A person pulls and steers a garden wagon with this handle. It swings up and down on a level pivot 240 mm above the ground: a steel sleeve 12 mm across, in a fork with a 40.6 mm gap. A plastic coupling, moulded to suit, fills the fork and holds the handle's foot, to 26 mm beyond the pivot. When parked, the handle leans back on a sill 153 mm above and 109 mm behind the pivot, and passes between two posts 165 mm apart that end 315 mm above the pivot. A foam grip, 156 mm long with a 19 mm bore, goes where the hand pulls. The pull reaches 400 N along the handle, and steering at a standstill takes 40 N sideways at the grip. It stays outdoors. The need is 30,000 a year.

I want one piece from pivot to grip, so I bend a single tube, 20 x 1.5 in S355. The foam grip stretches onto it and holds by friction.

The shaft runs straight for about 540 mm. Parked, it leans about 32 degrees and clears the posts' tops some 370 mm up, so the loop starts well above them. The grip's bar crosses at 700 mm; with the hand at 750 mm above the ground, the handle slopes at about 47 degrees.

The loop stays open at one end, which saves a weld. The pull then bends its closed side: 400 N at the grip's middle, 114 mm off, is 46 N·m on 375 mm³, or about 121 MPa. All bends have a 40 mm centre-line radius, twice the tube's diameter.

A 12.4 mm hole takes the pivot sleeve. It is the weak spot under sideways push: I estimate that its edge yields locally from about 50 N at the grip. The tube is powder coated.

The model, in OpenSCAD:

```openscad
// Handle.

$fn = 96;

PIVOT_D = 12;
PIVOT_FIT = 0.4;
PIVOT_HOLE = PIVOT_D + PIVOT_FIT;
HANDLE_D = 20;
HANDLE_R = 40;
HANDLE_T = 1.5;
HANDLE_FOOT = 26;
SHAFT_L = 552;
LOOP_TOP = 700;
LOOP_W = 323;
LOOP_LEAN = 41;
LOOP_END = 218;

eps = 0.01;

LOOP_LEFT = -(LOOP_TOP - SHAFT_L) * tan(LOOP_LEAN);

// [x, z] corners of the centre line
HANDLE_PATH = [
    [0, -HANDLE_FOOT],
    [0, SHAFT_L],
    [LOOP_LEFT, LOOP_TOP],
    [LOOP_LEFT + LOOP_W, LOOP_TOP],
    [LOOP_LEFT + LOOP_W - LOOP_END * sin(LOOP_LEAN), LOOP_TOP - LOOP_END * cos(LOOP_LEAN)]
];

// Unit direction of the leg that starts at corner i
function dir(p, i) = (p[i + 1] - p[i]) / norm(p[i + 1] - p[i]);

// Signed angle of the bend at corner i, positive to the left
function turn(p, i) =
    let (u = dir(p, i - 1), v = dir(p, i))
    atan2(u[0] * v[1] - u[1] * v[0], u * v);

// Length that the bend at corner i takes from each leg
function setback(p, i, r) =
    i == 0 || i == len(p) - 1 ? 0 : r * tan(abs(turn(p, i)) / 2);

// Solid rod along a centre line, its free ends lengthened by extra
module rod(points, r, d, extra = 0) {
    last = len(points) - 2;

    rotate([90, 0, 0]) {
        // Straight legs, running slightly into the bends
        for (i = [0 : last]) {
            u = dir(points, i);
            before = i == 0 ? extra : eps;
            after = i == last ? extra : eps;
            start = points[i] + u * (setback(points, i, r) - before);
            end = points[i + 1] - u * (setback(points, i + 1, r) - after);
            translate([start[0], start[1], 0])
                rotate([0, 90, atan2(u[1], u[0])])
                    cylinder(d = d, h = norm(end - start));
        }

        // Bends
        for (i = [1 : last]) {
            u = dir(points, i - 1);
            a = turn(points, i);
            side = sign(a);
            centre = points[i] - u * setback(points, i, r) + side * r * [-u[1], u[0]];
            translate([centre[0], centre[1], 0])
                rotate([0, 0, atan2(u[1], u[0]) - side * 90 + min(a, 0)])
                    rotate_extrude(angle = abs(a))
                        translate([r, 0])
                            circle(d = d);
        }
    }
}

// Rod or tube along a centre line.
module bent(points, r, d, wall = 0) {
    difference() {
        rod(points, r, d);
        if (wall > 0)
            rod(points, r, d - 2 * wall, extra = eps);
    }
}

module pivot() {
    rotate([0, 90, 0])
        cylinder(d = PIVOT_HOLE, h = 2 * HANDLE_D, center = true);
}

difference() {
    bent(HANDLE_PATH, HANDLE_R, HANDLE_D, HANDLE_T);
    pivot();
}
```
